This door closes the battery compartment in the back of a toy for small children. It must open only with a screwdriver and keep its screw. We need 100,000 a year.

Depths count from the ledge that it lies on, heights down from the opening's top edge.
- Opening: 61.4 mm wide, open at the foot. The wall around it stands 1.8 mm above the ledge and ends 58 mm down; the door should lie flush.
- Behind the top edge are two pockets, 8.4 mm wide and 2 mm deep, 10 mm either side of centre. They run on upward behind the wall.
- Brass M2.5 insert: on the centre line, 53.1 mm down, its face 6.9 mm deep. The well before it is 8.8 mm wide to a depth of 2.4 mm, then 6.4 mm, with room to slide 1.8 mm downward.
- Screw: M2.5 × 10, with a 6 mm neck of 1.9 mm diameter, then 4 mm of thread. Head 5 mm across, 2.1 mm high, to lie below the surface.

The pockets behind the top edge suggest a door that slides up and is then locked by its one screw. It is an ABS moulding, 61 × 57.9 × 1.8 mm, so its face lies flush. Two tabs, 8 mm wide and 1.4 mm thick, stand 1.8 mm above its edge and reach 1.6 mm behind the wall.

The screw sits in a cup whose 1.5 mm floor is tapped M2.5 after moulding. The head then ends 0.6 mm below the surface. From the cup a 6 mm sleeve runs down to the insert and bears on it, so tightening doesn't bend the door.

The sleeve is also what keeps the screw. It is 4.5 mm deep with a 3 mm bore, so the 4 mm of thread can back out of the insert and stay inside it, while the neck spins freely in the tapped floor. To lose the screw, someone has to thread it out of the door on purpose. Four ribs give the thumb a grip, but they stand 0.5 mm above the wall around the door, so as drawn it isn't flush. They must become grooves 0.5 mm deep, which leave 1.3 mm of the door's 1.8 mm under them.

The model, in OpenSCAD:

```openscad
// Battery door. It slides up until its tabs are under the body's lip; a captive screw, sunk in a cup whose sleeve bears on the insert, holds it there.
//
// x runs across the toy from its middle, y out of its back and z up. The ledge is at y = 28.4, the opening's top edge at z = 123.6.

$fn = 96;

WALL = 1.8;
DRAFT = 1;
CORE_DRAFT = 0.6;
THIN = 1.5;  // the wall of small pieces
PLAY = 0.1;
WELL_D = 5.6;
DOOR_W = 61;
DOOR_TOP = 123.4;
DOOR_BOTTOM = 65.5;
DOOR_Y = 28.4;
DOOR_SCREW_Z = 70.5;
DOOR_R = 1.5;
TAB_X = 10;
TAB_W = 8;
TAB_T = 1.4;
TAB_L = 1.8;
GRIP_L = 16;
GRIP_W = 1.2;
GRIP_H = 0.5;
GRIP_PITCH = 2.5;
CUP_D = 8.4;
CUP_Y = 26;
CAPTIVE_M = 2.5;
CAPTIVE_NECK_L = 6;
SLEEVE_D = 6;
SLEEVE_BORE = 3;
SLEEVE_L = CAPTIVE_NECK_L - THIN;
INSERT_Y = CUP_Y - SLEEVE_L;
eps = 0.01;

// A round bar along y, d across at its start, that widens by the draft.
// way is 1 for outward and -1 for inward; root prolongs the bar behind its start.
module rod(d, start, way, length, draft = 0, root = 0) {
    translate(start)
        rotate([-90 * way, 0, 0])
            translate([0, 0, -root])
                cylinder(h = length + root,
                         r1 = d / 2 - root * tan(draft),
                         r2 = d / 2 + length * tan(draft));
}

module plate() {
    hull()
        for (x = [-DOOR_W / 2 + DOOR_R, DOOR_W / 2 - DOOR_R],
             z = [DOOR_BOTTOM + DOOR_R, DOOR_TOP - DOOR_R])
            rod(2 * DOOR_R, [x, DOOR_Y, z], 1, WALL, -DRAFT);
}

// The tab's profile has y to the right and z up.
module tab() {
    y = DOOR_Y - PLAY;
    rotate([90, 0, 90])
        linear_extrude(TAB_W, center = true)
            polygon([
                [y - TAB_T, DOOR_TOP - TAB_L],
                [DOOR_Y + eps, DOOR_TOP - TAB_L],
                [DOOR_Y + eps, DOOR_TOP - eps],
                [DOOR_Y, DOOR_TOP],
                [y, DOOR_TOP],
                [y, DOOR_TOP + TAB_L],
                [y - TAB_T, DOOR_TOP + TAB_L]
            ]);
}

module thumb_grip() {
    for (k = [-1.5 : 1.5])
        hull()
            for (side = [-1, 1])
                rod(GRIP_W,
                    [side * (GRIP_L - GRIP_W) / 2, DOOR_Y + WALL, DOOR_SCREW_Z + 11 + k * GRIP_PITCH],
                    1, GRIP_H, -20, eps);
}

difference() {
    union() {
        plate();
        for (x = [-TAB_X, TAB_X])
            translate([x, 0, 0])
                tab();
        thumb_grip();
        rod(CUP_D, [0, DOOR_Y, DOOR_SCREW_Z], -1, DOOR_Y - CUP_Y, -DRAFT, eps);
        rod(SLEEVE_D, [0, CUP_Y, DOOR_SCREW_Z], -1, SLEEVE_L, -DRAFT, eps);
    }
    rod(SLEEVE_BORE, [0, INSERT_Y, DOOR_SCREW_Z], 1, SLEEVE_L, -CORE_DRAFT, eps);
    rod(WELL_D, [0, CUP_Y + THIN, DOOR_SCREW_Z], 1, 4, DRAFT);
    rod(CAPTIVE_M, [0, CUP_Y, DOOR_SCREW_Z], 1, THIN + eps, 0, eps);  // tapped
}
```
